- Lies between a thin aluminium cover and the folding GPS mast that stands on it.
- Datum: deck centre, x across, y to the rear.
- Cover: its roof is 64 mm wide here, and has no openings under the deck but the holes for the screws named below. The cover's M2.5 screws pass at (±29, 0).
- Mast foot: a block 6.6 mm wide and 12.4 mm long, held from below by M2 screws at (0, ±4).
- Two mast strips, each from 3.6 to 4.8 mm off the centre, rest their heels on the deck between y = 1 and y = 7. This stops the mast upright.
- A push on the mast presses the heels down with about 60 N together.
- 500 a year, at low cost.

The heels would mark a thin painted or anodised roof each time the mast is raised. A separate deck takes that wear and adds some stiffness between the two screws. Phenolic laminate, 1.5 mm thick, is cheap and ample: even if only the last millimetre of the two 1.2 mm heels bears, 60 N gives 60 / (2 x 1.2 x 1) = 25 MPa.

Most of the deck is 11 mm deep. In the middle it bulges to 15.4 mm, so that it reaches 7.7 mm behind the centre and the heels, which end at 7 mm, stay on it. The bulge is the same in front, so the deck can't be fitted the wrong way round.

It is drilled and routed, with outer corners of 2.5 mm, and a 3 mm cutter does for the outline. Its only openings are the four screw holes. More holes or slots beside the mast would be of no use, for the roof would close them from below and nothing is fastened there; slots 1.8 mm wide would also call for a cutter thinner than that.

The model, in CadQuery:

```python
"""Mast deck."""

import cadquery as cq

SHEET = 1.5
HOLE_M2 = 2.2
HOLE_M25 = 2.7
POST_GRID = (58, 70)
CANOPY_WIDTH, CANOPY_CORNER = 64, 2.5
DECK_DEPTH, DECK_BULGE, DECK_BULGE_WIDTH, DECK_BULGE_RUN = 11, 15.4, 11, 3.5
BLOCK_SCREWS = (-4, 4)

flat, run = DECK_BULGE_WIDTH / 2, DECK_BULGE_WIDTH / 2 + DECK_BULGE_RUN
half = [
    (flat, -DECK_BULGE / 2),
    (run, -DECK_DEPTH / 2),
    (CANOPY_WIDTH / 2, -DECK_DEPTH / 2),
    (CANOPY_WIDTH / 2, DECK_DEPTH / 2),
    (run, DECK_DEPTH / 2),
    (flat, DECK_BULGE / 2),
]
outline = half + [(-x, -y) for x, y in half]

result = (
    cq.Workplane("XY")
    .polyline(outline)
    .close()
    .extrude(SHEET)
    .edges("|Z")
    .fillet(CANOPY_CORNER)
    .faces(">Z")
    .workplane(origin=(0, 0, 0))
    .pushPoints([(-POST_GRID[0] / 2, 0), (POST_GRID[0] / 2, 0)])
    .hole(HOLE_M25)
    .faces(">Z")
    .workplane(origin=(0, 0, 0))
    .pushPoints([(0, y) for y in BLOCK_SCREWS])
    .hole(HOLE_M2)
)
```
